A toothed belt, 15 mm wide, ends on a moving carriage. Six of its teeth, 5 mm apart, lie in the grooves of a flat plate. Your part presses on the belt's back, so that the teeth cannot climb out. It must come off easily when the belt is changed.

The plate is 38 mm wide and has two M4 threads, 13 mm either side of the belt's centreline and midway along the six teeth. Above its grooves the belt's band is 1.7 mm thick. Plate and grip run inside a rail housing with a slot 40 mm wide. The slot's upper edge is 8.7 mm above the plate, and nothing may rise above it, screw heads included. Along the belt there is 23 mm of room before the threads and 17 mm beyond.

One belt end pulls with up to 500 N. Make 360 a year.

The plate's grooves take the 500 N; the grip only has to hold the belt down evenly. That calls for a small stiff bar: 6061, milled in two set-ups.

It is 30 mm long, so it covers all six teeth at 5 mm pitch. A channel 16 mm wide and 1.7 mm deep runs along its underside. The belt lies in it with 0.5 mm at each side, and the depth equals the band's thickness. The grip therefore seats on the plate and leaves the teeth no height to climb.

At 38 mm wide it passes the slot with 1 mm on each side. It is 5 mm thick, and button heads add 2.2 mm, which stays below the 8.7 mm limit. The two 4.5 mm holes stand 26 mm apart, with 2.75 mm of metal between each hole and the channel.

The part in CadQuery (millimetres):

```python
"""Belt grip."""

import cadquery as cq

BLOCK_HOLES = 26
BELT_W = 15
BELT_T = 1.7
NECK_W = 38
GRIP_L = 30
GRIP_T = 5
M4_CLEAR = 4.5

result = (
    cq.Workplane("XY")
    .box(GRIP_L, NECK_W, GRIP_T, centered=(True, True, False))
    .cut(cq.Workplane("XY").box(GRIP_L, BELT_W + 1, BELT_T, centered=(True, True, False)))
)

# Clearance holes
result = (
    result.copyWorkplane(cq.Workplane("XY"))
    .pushPoints([(0, -BLOCK_HOLES / 2), (0, BLOCK_HOLES / 2)])
    .circle(M4_CLEAR / 2)
    .cutThruAll()
)
```
